- Job: a level rib in a flooded ocean profiler. It steadies the upper part of an upright controller housing and carries a CTD clamp underneath.
- Datum: mooring wire at x 0, y 0; x aft, y to starboard.
- Housing: a 172 mm band at (346, 0), pushed in from below; about 150 N sideways when the vehicle lies on its side.
- Four 32 mm columns at (101, ±121) and (389, ±112). Each offers a ledge 1.5 mm deep on its inboard side, with a hole for an M5 screw 8 mm above it.
- Front plate: back face at x 60, M6 screws at y ±80, 5 mm dowels at y ±40.
- CTD clamp: M6 screws at (206, −87) and (206, −21).
- Skin: inside face is a half circle of radius 163.5 about x 184.5, then a half ellipse 335.5 long. M5 screws hold it at x 516, on both sides.
- Leads with plugs pass, and are tied, at (290, 114) and (465, 0). A 10 mm hose without a removable plug passes at (150, −128).
- Sea water to 6,000 m; 20 a year.

The rib is mostly a hole with fixings round it, so I rout it from 16 mm HDPE plate, which adds no weight in water. That thickness takes M6 screws and 5 mm dowels in the edge.

The housing's hole is 173 mm, 0.5 clear all round, with a 2 mm chamfer underneath because the housing arrives from below. Four notches, 32.6 mm wide with 4 mm corner radii, fit round the columns. The rib's edge then rests on their ledges, so the screws there only hold it in place.

The lead holes are 30 mm, enough for a plug to pass beside a lead already in place. The hose cannot be threaded through, so its way is a 14 mm slot open to the port rim. The outline stays 0.2 mm inside the skin.

The model, in FreeCAD:

```python
"""Housing rib."""

import math

import FreeCAD as App
import Part
from FreeCAD import Vector

LENGTH = 505
WIDTH = 333
NOSE_X = 18
NOSE_R = WIDTH / 2
TAIL_A = LENGTH - NOSE_R
BEAM_X = NOSE_X + NOSE_R
WALL = 3
FRAME_INSET = WALL + 0.2
COLUMN_X = (90, 396)  # where the frame columns touch the skin
TAIL_SCREW_X = 516
PLATE_BACK = 60
PLATE_SCREW_Y = 80
RIB_T = 16
LEAD_IN = 2
DOWEL_D = 5
DOWEL_L = 20
PLATE_DOWEL_Y = 40
COLUMN_D, COLUMN_PLAY = 32, 0.6  # extruded rod runs oversize
COLUMN_STEP, NOTCH_R = 1.5, 4  # a column's flat deepens by a step at each rib, which rests on it
LEAD_HOLE_D = 30  # a plug passes beside a lead
SIDE_LEAD, TAIL_LEAD = (290, 114), (465, 0)
TIE_REACH = 22
MOTOR_TIE, TAIL_TIE = (SIDE_LEAD, 0), (TAIL_LEAD, 90)  # the lead's place, and the bearing of the tie's screw from it
RIB_TIES = ([MOTOR_TIE, TAIL_TIE], [TAIL_TIE], [TAIL_TIE], [])
HOSE_WAY, HOSE_NOTCH = (150, -128), 14  # open to the rim, for the hose has no plug
CTD_Y = -54
CTD_END = 211
CLAMP_BOLTS = 33
CLAMP_LIP_T = 3
CLAMP_X = CTD_END + CLAMP_LIP_T - RIB_T / 2
TUBE_X = 346
FLANGE_D = 172
TUBE_WAY = FLANGE_D + 1
PITCH = {3: 0.5, 4: 0.7, 5: 0.8, 6: 1, 8: 1.25, 10: 1.5}
CLEAR = {3: 3.4, 4: 4.5, 5: 5.5, 6: 6.6, 8: 9, 10: 11}
CORE = {3: 2.5, 4: 3.3, 5: 4.2, 6: 5, 8: 6.8, 10: 8.5}
X = Vector(1, 0, 0)
Z = Vector(0, 0, 1)
SIDES = (-1, 1)


def clear(at, along, m, depth):
    """A clearance hole for a screw of size m."""
    return rod(at, along, CLEAR[m], -0.5, depth + 0.5)


def tapped(at, along, m, thread, through=False):
    if through:
        return rod(at, along, m, -0.5, thread + 0.5)
    core = rod(at, along, CORE[m], 0, thread + 2.5 * PITCH[m])
    return rod(at, along, m, -0.5, thread).fuse(core)


def dowel_hole(at, along, d=DOWEL_D, length=DOWEL_L):
    """Takes one half of a dowel."""
    return rod(at, along, d + 0.1, -0.5, length / 2 + 0.3)


def rod(at, along, d, z0, z1):
    """A cylinder on the axis through at, from z0 to z1 along it."""
    return Part.makeCylinder(d / 2, z1 - z0, at + along * z0, along)


def polar(r, angle, z=0):
    return Vector(r * math.cos(math.radians(angle)), r * math.sin(math.radians(angle)), z)


def plan(inset):
    """The shell's outline, set in by inset."""
    r = NOSE_R - inset
    nose = Part.Arc(Vector(BEAM_X, r, 0), Vector(BEAM_X - r, 0, 0), Vector(BEAM_X, -r, 0))
    ellipse = Part.Ellipse(Vector(BEAM_X, 0, 0), TAIL_A - inset, r)
    tail = [Part.ArcOfEllipse(ellipse, -math.pi / 2, 0), Part.ArcOfEllipse(ellipse, 0, math.pi / 2)]
    return Part.Face(Part.Wire([curve.toShape() for curve in [nose] + tail]))


def station(x, side, inset=0, z=0):
    """The point that lies inset under the shell's surface at x, and the outward normal there."""
    a = NOSE_R if x < BEAM_X else TAIL_A
    u = (x - BEAM_X) / a
    normal = Vector(u / a, side * math.sqrt(1 - u * u) / NOSE_R, 0).normalize()
    return Vector(x, side * NOSE_R * math.sqrt(1 - u * u), z) - normal * inset, normal


def inward(x, side, inset, z):
    point, normal = station(x, side, inset, z)
    return point, normal * -1


COLUMNS = [station(x, s, FRAME_INSET + COLUMN_D / 2) for x in COLUMN_X for s in SIDES]
TAIL_RIBS = (0, 2)  # the ribs that take the panels' tail screws


def front_edge_holes(z):
    return [tapped(Vector(PLATE_BACK, s * PLATE_SCREW_Y, z), X, 6, 24) for s in SIDES]


def rim_hole(x, side, z, thread=12, through=False):
    return tapped(*inward(x, side, FRAME_INSET, z), 5, thread, through)


def lead_tie_holes(ties, z):
    return [tapped(Vector(*way) + polar(TIE_REACH, bearing, z), Z * -1, 4, 12) for way, bearing in ties]


def lead_in(x, d, size=LEAD_IN):
    """Chamfers the mouth of a bore that rises from the rib's underside at x."""
    return Part.makeCone(d / 2 + size, d / 2, size, Vector(x, 0, 0))


def flat_of(k):
    """From a column's axis to its flat at rib k, counted from below."""
    return COLUMN_D / 2 - (k + 1) * COLUMN_STEP


def rib_holes(k):
    """The holes in the edge of rib k, and those of its ties."""
    z, step = RIB_T / 2, (k + 1) * COLUMN_STEP
    seats = []
    for centre, normal in COLUMNS:
        through = k == 0 and centre.x > TUBE_X
        thread = (20 if through else 15) + step
        seats.append(tapped(centre - normal * flat_of(k) + Z * z, normal * -1, 5, thread, through))
    dowels = [dowel_hole(Vector(PLATE_BACK, s * PLATE_DOWEL_Y, z), X) for s in SIDES if k == 0]
    tail = [rim_hole(TAIL_SCREW_X, s, z) for s in SIDES if k in TAIL_RIBS]
    return front_edge_holes(z) + seats + dowels + tail + lead_tie_holes(RIB_TIES[k], RIB_T)


def column_notch(centre, normal, k):
    width = COLUMN_D + COLUMN_PLAY
    notch = Part.makeBox(2 * COLUMN_D, width, RIB_T + 2, Vector(0, -width / 2, -1))
    upright = [e for e in notch.Edges if e.BoundBox.ZLength > RIB_T]
    notch = notch.makeFillet(NOTCH_R, upright)
    angle = math.degrees(math.atan2(normal.y, normal.x))
    place = App.Placement(centre - normal * flat_of(k), App.Rotation(Z, angle))
    return notch.transformed(place.toMatrix())


def hose_notch():
    x, y = HOSE_WAY
    r = HOSE_NOTCH / 2
    a, b = Vector(x - r, -NOSE_R, -1), Vector(x + r, -NOSE_R, -1)
    c, d = Vector(x + r, y, -1), Vector(x - r, y, -1)
    curves = [
        Part.LineSegment(a, b),
        Part.LineSegment(b, c),
        Part.Arc(c, Vector(x, y + r, -1), d),
        Part.LineSegment(d, a),
    ]
    return Part.Face(Part.Wire([curve.toShape() for curve in curves])).extrude(Z * (RIB_T + 2))


def rib_plate(k, *ways, hose=False):
    plate = plan(FRAME_INSET).extrude(Z * RIB_T)
    plate = plate.cut(Part.makeBox(2 * PLATE_BACK, 2 * WIDTH, RIB_T + 2, Vector(-PLATE_BACK, -WIDTH, -1)))
    for centre, normal in COLUMNS:
        plate = plate.cut(column_notch(centre, normal, k))
    for way in (TAIL_LEAD,) + ways:
        plate = plate.cut(rod(Vector(*way), Z, LEAD_HOLE_D, -1, RIB_T + 1))
    if hose:
        plate = plate.cut(hose_notch())
    return plate


def collar_screw_holes():
    return [clear(Vector(CLAMP_X, CTD_Y + s * CLAMP_BOLTS, RIB_T), Z * -1, 6, RIB_T) for s in SIDES]


rib = rib_plate(0, SIDE_LEAD, hose=True)
rib = rib.cut(rod(Vector(TUBE_X, 0, 0), Z, TUBE_WAY, -1, RIB_T + 1))
rib = rib.cut(lead_in(TUBE_X, TUBE_WAY))
for hole in rib_holes(0) + collar_screw_holes():
    rib = rib.cut(hole)

result = rib
Part.show(result)
```
